Design the front half of the upright housing of a mist unit; a rear half meets it in the plane of the unit's axis. Heights are from the floor, x and depth from the axis.

- Inside: a tank 202 mm wide, 79 mm deep from the axis, with 15 mm corners.
- Two shelves have flanges 80 mm ahead, screwed at x ±50, heights 161 and 391.5. A mast bridge is screwed at x ±38, height 570, and loads each of these screws with about 80 N up or down.
- A cap covers the top from height 578. Its shoulders slope at 38°; two 3.5 mm tapping screws enter them squarely at x ±64, 40 mm ahead, where their underside is at height 624.
- A fan at height 531 draws its air through the sides.
- Front: an M16 cable gland at x 72, height 374. Side at negative x: a tapping screw for a hose clip, 53 mm ahead, height 500.
- Room ahead: up to 90 mm from the axis.
- Damp, disinfectant, hands. 300 a year.

A tall half-box with open back and ends is one sheet with two bends. In 1 mm DC01 steel it is 206 mm wide and 430 mm high, from height 155 to 585. Its faces lie 1 mm off the tank, and the 12 mm inner radius of the corners passes the tank's 15 mm.

The mast's load runs along the sheet: 80 N on a 3.5 mm screw in 1 mm steel is about 23 MPa of bearing stress, so no reinforcement is needed.

Two tabs, 36 mm wide, rise from the side walls and fold inward at the shoulders' slope. They give the cap's screws a square seat without separate brackets. They are folded first, then the round corners.

Air enters by slots 4 mm wide in each side, which run from the seam at height 545 and turn down 26 mm. The sheet is too long to tumble, so exposed edges are brushed to a 0.3 mm break. The break runs up the seams to the top: if it ended at the slots, 31 mm of each seam edge, from height 547 to the cap at 578, would be sharp where hands reach. White powder coating keeps off the damp.

The model, in build123d:

```python
"""Housing shell."""

import math
from build123d import *

SIDES = (1, -1)  # left, right
CUT = Mode.SUBTRACT
PILOT = 2.7  # for a 3.5 tapping screw
EDGE_BREAK = 0.3  # on sheet that a hand meets and that is too long to tumble
WALL = 2.5
DRAIN_HOSE_Y = 338
DRAIN_CLIP_Z = 500
FOG_Y = 391
HOUSING_X, HOUSING_Y, HOUSING_T, HOUSING_R, HOUSING_LOW, HOUSING_TOP = 103, 81, 1, 12, 155, 585
VENT_Z, VENT_Y, VENT_W, VENT_DOWN = 545, 58, 4, 26
CAP_LOW = 578
CAP_TOP = 640
CAP_FLAT = 48
CAP_SLOPE = 38
CAP_SCREW_X, CAP_SCREW_Y, TAB_W, TAB_END = 64, 40, 36, 55
FLOOR_Z = 171.5
SHELF_Z = 402
SHELF_SCREW_X = 50
LEAD_X, LEAD_Z, LEAD_HOLE = 72, 374, 16.2  # the lead's gland points inward
BRIDGE_SCREW_X = 38
BRIDGE_SCREW_Z = 570
UP = (0, 0, 1)


def tan(angle):
    return math.tan(math.radians(angle))


def facing(point, way):
    """A place whose z axis points that way."""
    return Location(Plane(origin=point, z_dir=way))


def slab(length, width, z0, z1, x=0, y=0, mode=Mode.ADD):
    with Locations((x, y, (z0 + z1) / 2)):
        Box(length, width, abs(z1 - z0), mode=mode)


def bores(d, places, depth=16):
    """Holes square through a wall, at places that face out of it."""
    with Locations(*places):
        Cylinder(d / 2, depth, mode=CUT)


def fold(path, thick, radius):
    """The section of a folded strip whose middle runs along path."""
    points = [Vector(*p) for p in path]
    ways = [(b - a).normalized() for a, b in zip(points, points[1:])]
    lefts = [Vector(-w.Y, w.X) for w in ways]
    mitres = [lefts[0], *[(a + b) / (1 + a.dot(b)) for a, b in zip(lefts, lefts[1:])], lefts[-1]]
    faces = {s: [p + m * (s * thick / 2) for p, m in zip(points, mitres)] for s in SIDES}
    with BuildSketch() as section:
        Polygon(*faces[-1], *reversed(faces[1]), align=None)
        for k in range(1, len(points) - 1):
            inner = 1 if ways[k - 1].cross(ways[k]).Z > 0 else -1
            for side, r in ((inner, radius), (-inner, radius + thick)):
                fillet(section.vertices().sort_by_distance(faces[side][k])[0], r)
    return section.sketch


def break_edges(sheet, thick, size, below=math.inf):
    """Chamfers a sheet's cut edges on both sides up to a height, all but those of its round holes."""
    if size:
        faces = {}
        for face in sheet.faces():
            for edge in face.edges():
                faces.setdefault(edge, []).append(face)
        square = [edge for edge, both_sides in faces.items() if abs(both_sides[0].normal_at(edge @ 0.5).dot(both_sides[-1].normal_at(edge @ 0.5))) < 0.1]
        chamfer([edge for edge in square if not edge.is_closed and abs(edge.length - thick) > 0.01 and (edge @ 0.5).Z < below], size)


def shoulder(x, out=0):
    """The height of the cap's sloping shoulder at x, or of a face that lies so far outside it."""
    return CAP_TOP + out / math.cos(math.radians(CAP_SLOPE)) - (x - CAP_FLAT) * tan(CAP_SLOPE)


CAP_SCREWS = [facing((s * CAP_SCREW_X, e * CAP_SCREW_Y, shoulder(CAP_SCREW_X)), (s * tan(CAP_SLOPE), 0, 1)) for e in (-1, 1) for s in SIDES]
SHELF_SCREW_DOWN = 10.5
SHELF_SCREWS = [facing((s * SHELF_SCREW_X, e * HOUSING_Y, z - SHELF_SCREW_DOWN), (0, e, 0)) for e in (-1, 1) for z in (FLOOR_Z, SHELF_Z) for s in SIDES]
BRIDGE_SCREWS = [facing((s * BRIDGE_SCREW_X, e * HOUSING_Y, BRIDGE_SCREW_Z), (0, e, 0)) for e in (-1, 1) for s in SIDES]
DRAIN_CLIP = Location(Plane((-HOUSING_X, DRAIN_HOSE_Y - FOG_Y, DRAIN_CLIP_Z), x_dir=UP, z_dir=(-1, 0, 0)))
edge = EDGE_BREAK
openings = [(LEAD_HOLE, facing((LEAD_X, -HOUSING_Y, LEAD_Z), (0, 1, 0))), (PILOT, DRAIN_CLIP)]
edge = edge

x, y, under = HOUSING_X - HOUSING_T / 2, HOUSING_Y - HOUSING_T / 2, -WALL - HOUSING_T / 2
with BuildPart() as shell:
    extrude(Plane.XY.offset(HOUSING_LOW) * fold([(-x, -0.5), (-x, -y), (x, -y), (x, -0.5)], HOUSING_T, HOUSING_R), amount=HOUSING_TOP - HOUSING_LOW, dir=UP)
    for s in SIDES:  # tabs for the cap's screws
        tab = fold([(s * x, HOUSING_TOP - 1), (s * x, shoulder(x, under)), (s * TAB_END, shoulder(TAB_END, under))], HOUSING_T, HOUSING_T)
        extrude(Plane.XZ.offset(CAP_SCREW_Y) * tab, amount=TAB_W / 2, both=True)
    slab(3 * HOUSING_X, 2 * VENT_Y, VENT_Z - VENT_W / 2, VENT_Z + VENT_W / 2, mode=CUT)
    slab(3 * HOUSING_X, VENT_W, VENT_Z - VENT_DOWN, VENT_Z, y=VENT_W / 2 - VENT_Y, mode=CUT)
    bores(PILOT, CAP_SCREWS[:2])
    bores(4, SHELF_SCREWS[:4] + BRIDGE_SCREWS[:2])
    for d, place in openings:
        bores(d, [place])
    break_edges(shell, HOUSING_T, edge, below=CAP_LOW)  # lower edge, slots, and the seams below and above them; the cap covers the rest

result = shell.part
```
